- The turning root of a robot's upper arm: it runs in the elbow housing, carries the rest of the arm in front, and lets cables through.
- Datum: the front joint face; distances run rearward.
- Front joint: the next tube has a spigot 170 across and 8 high, twelve M12 threads on a 206 circle and a 10 mm pin at radius 100. Its screws are 50 long.
- Lip seal on 210, between 301 and 316.
- Taper roller bearings: 150 bore from 322 to 360, 130 bore from 568 to 600. They are clamped towards each other from the rear.
- A gear wheel closes the rear end at 638, with twelve M10 screws on a 108 circle. A recess in it, 5 deep, centres it on the shaft's end, 130 across; an 80 tube carries the cables on from there.
- Bending up to 11 kN m at the front bearing, torque up to 2,400 N m, ±300° of turn.
- Zero of the turn: the housing ends at 300 and has a drilled mark at 306. The shaft needs its own mark, 3 across, at 293, in line with the pin.
- 200 a year.

Bending at the front bearing rules this part. Turned from solid bar it would waste most of the metal, so I cast it in ductile iron, lying round one core, and turn the seats.

At the edge of the 150 journal the bore is about 129. That section has a modulus of 148,000 mm³, and 11 kN m gives about 75 MPa. In front of the journal a shoulder 172 across takes the bearing's thrust. In a sharp corner between them the 75 MPa would peak several times over, so this corner has a radius of 2, which the bearing's own rounded corner clears. The rear journal needs no shoulder: the wheel, through a spacer, pushes that bearing forward.

From the 210 seal track the outside narrows to a neck of about 173 with a wall of 14, then widens into a collar 232 across and 26 thick. An M12 × 50 screw keeps 24 for the next tube. A recess 9 deep takes the 8 spigot, so the joint closes on its flat face, where friction carries the torque.

The bore steps down to 80 at the rear, which leaves metal round the M10 threads.

CAD program (FreeCAD, mm):

```python
"""Tubular shaft, along X. The front joint face, the brief's datum, is at x = 500; rearward is -X, and the rear end is at x = -138."""

import math
import FreeCAD as App
import Part
from FreeCAD import Vector

PITCH = {3: 0.5, 4: 0.7, 5: 0.8, 6: 1, 8: 1.25, 10: 1.5, 12: 1.75, 16: 2, 20: 2.5, 24: 3, 25: 1.5, 13.157: 1.337, 20.955: 1.814, 33.249: 2.309, 36: 2, 40: 1.5, 47.803: 2.309}
CLEARANCE = {3: 3.4, 4: 4.5, 5: 5.5, 6: 6.6, 8: 9, 10: 11, 12: 13.5, 16: 17.5, 20: 22, 24: 28}
LEAD_IN = 0.8
TIGHT = 0.06
SNUG = 0.03
MARK = 3
FRONT_SEAL = (210, 230, 15)
HOUSING_NOSE = 200
SHAFT_END, REAR_SHOULDER, FRONT_SHOULDER, SHAFT_FLANGE = -138, -68, 140, 500
COLLAR_R = 116
COLLAR_FLANGE = 26
COLLAR_CIRCLE = 206
COLLAR_SPIGOT = 170
SPIGOT_HEIGHT = 8


def sign(side):
    return -1 if side[0] == "-" else 1


def spot(side, level, at=(0, 0)):
    u, v = at[:2]
    return Vector(*{"X": (level, u, v), "Y": (u, level, v), "Z": (u, v, level)}[side[-1]])


def polar(radius, angle, centre=(0, 0)):
    return (centre[0] + radius * math.cos(math.radians(angle)), centre[1] + radius * math.sin(math.radians(angle)))


def circle_of(d, count, start=0, centre=(0, 0)):
    return [polar(d / 2, start + 360 * k / count, centre) for k in range(count)]


def radius_of(corner):
    return corner[2] if len(corner) > 2 else 0


def rounded(points, radii):
    """A closed wire through corners, each with its radius."""
    corners, edges = [], []
    for before, p, after, r in zip(points[-1:] + points, points, points[1:] + points, radii):
        if not r:
            corners.append((p,))
            continue
        a, b = (before - p).normalize(), (after - p).normalize()
        half = math.acos(max(-1, a.dot(b))) / 2
        corners.append((p + a * (r / math.tan(half)), p + (a + b).normalize() * (r / math.sin(half) - r), p + b * (r / math.tan(half))))
    for corner, following in zip(corners, corners[1:] + corners):
        if len(corner) == 3:
            edges.append(Part.Arc(*corner).toShape())
        if (following[0] - corner[-1]).Length > 1e-6:
            edges.append(Part.LineSegment(corner[-1], following[0]).toShape())
    return Part.Wire(edges)


def turned(profile, axis="Z", centre=(0, 0)):
    """A body of revolution from (radius, level) corners."""
    wire = rounded([spot(axis, p[1], polar(p[0], 37, centre)) for p in profile], [radius_of(p) for p in profile])
    solid = Part.Face(wire).revolve(spot(axis, 0, centre), spot(axis, 1), 360)
    if solid.Volume < 0:
        solid.reverse()
    return solid


def pilot(kind, side, floor, size):
    """The drill: its size, and the levels of its shoulder and of its 140 degree point."""
    less, further = {"drill": (0, 0), "ream": (0.2, 0.5), "tap": (PITCH.get(size), 1.6 * PITCH.get(size, 0))}[kind]
    d = round(size - less + 0.01, 1) if size - less < 13 else round(2 * (size - less)) / 2
    shoulder = floor - sign(side) * further
    return d, shoulder, shoulder - sign(side) * d / 2 * math.tan(math.radians(20))


def holes(kind, side, top, floor, size, spots):
    """drill, ream, tap: round, at spots."""
    r = size / 2
    d, shoulder, tip = pilot(kind, side, floor, size)
    profile = [(0, top), (r, top), (r, floor)]
    if kind != "drill":
        profile += [(d / 2, floor), (d / 2, shoulder)]
    profile.append((0, tip))
    return [turned(profile, side, at) for at in spots]


WHEEL_4_BOLTS = circle_of(108, 12)
COLLAR_BOLTS = circle_of(COLLAR_CIRCLE, 12, 15)
COLLAR_PIN = [(0, 100)]


def mark(side, level, *spots):
    return holes("drill", side, level + sign(side), level - sign(side), MARK, spots)


COLLAR_FRONT = [(91, -COLLAR_FLANGE), (COLLAR_R, -COLLAR_FLANGE), (COLLAR_R, 0), (COLLAR_SPIGOT / 2 + LEAD_IN, 0), (COLLAR_SPIGOT / 2, -LEAD_IN), (COLLAR_SPIGOT / 2, -SPIGOT_HEIGHT - 1), (79, -SPIGOT_HEIGHT - 1)]
SHAFT_SEATS = [(40, SHAFT_END), (64, SHAFT_END), (65 + SNUG / 2, SHAFT_END + 1), (65 + SNUG / 2, REAR_SHOULDER + 4), (65.5, 100), (74, FRONT_SHOULDER - 3), (75 + TIGHT / 2, FRONT_SHOULDER), (75 + TIGHT / 2, 178, 2), (86, 178), (86, 181), (103.5, 181), (FRONT_SEAL[0] / 2, 184), (FRONT_SEAL[0] / 2, 212)]  # the radius of 2 eases the bending stress at the front bearing's shoulder
SHAFT_NECK, SHAFT_BORE = [(94, 250, 120), (86, 420, 200), (91, 466)], [(72, 420, 200), (80, 250, 60), (84, 200, 12), (64, 180, 20), (62, 140, 30), (52, 100, 50), (52, -70, 20), (40, -100, 10)]
TUBULAR_SHAFT = SHAFT_SEATS + SHAFT_NECK + [(r, x + SHAFT_FLANGE) for r, x in COLLAR_FRONT] + SHAFT_BORE
COLLAR_HOLES = holes("drill", "+X", SHAFT_FLANGE, SHAFT_FLANGE - COLLAR_FLANGE - 1, CLEARANCE[12], COLLAR_BOLTS) + holes("ream", "+X", SHAFT_FLANGE, SHAFT_FLANGE - 10, 10, COLLAR_PIN)
SHAFT_CUTS = COLLAR_HOLES + holes("tap", "-X", SHAFT_END, SHAFT_END + 21, 10, WHEEL_4_BOLTS) + mark("+Z", FRONT_SEAL[0] / 2, (HOUSING_NOSE + 7, 0))

piece = turned(TUBULAR_SHAFT, "X").cut(SHAFT_CUTS)

result = piece
Part.show(result)
```
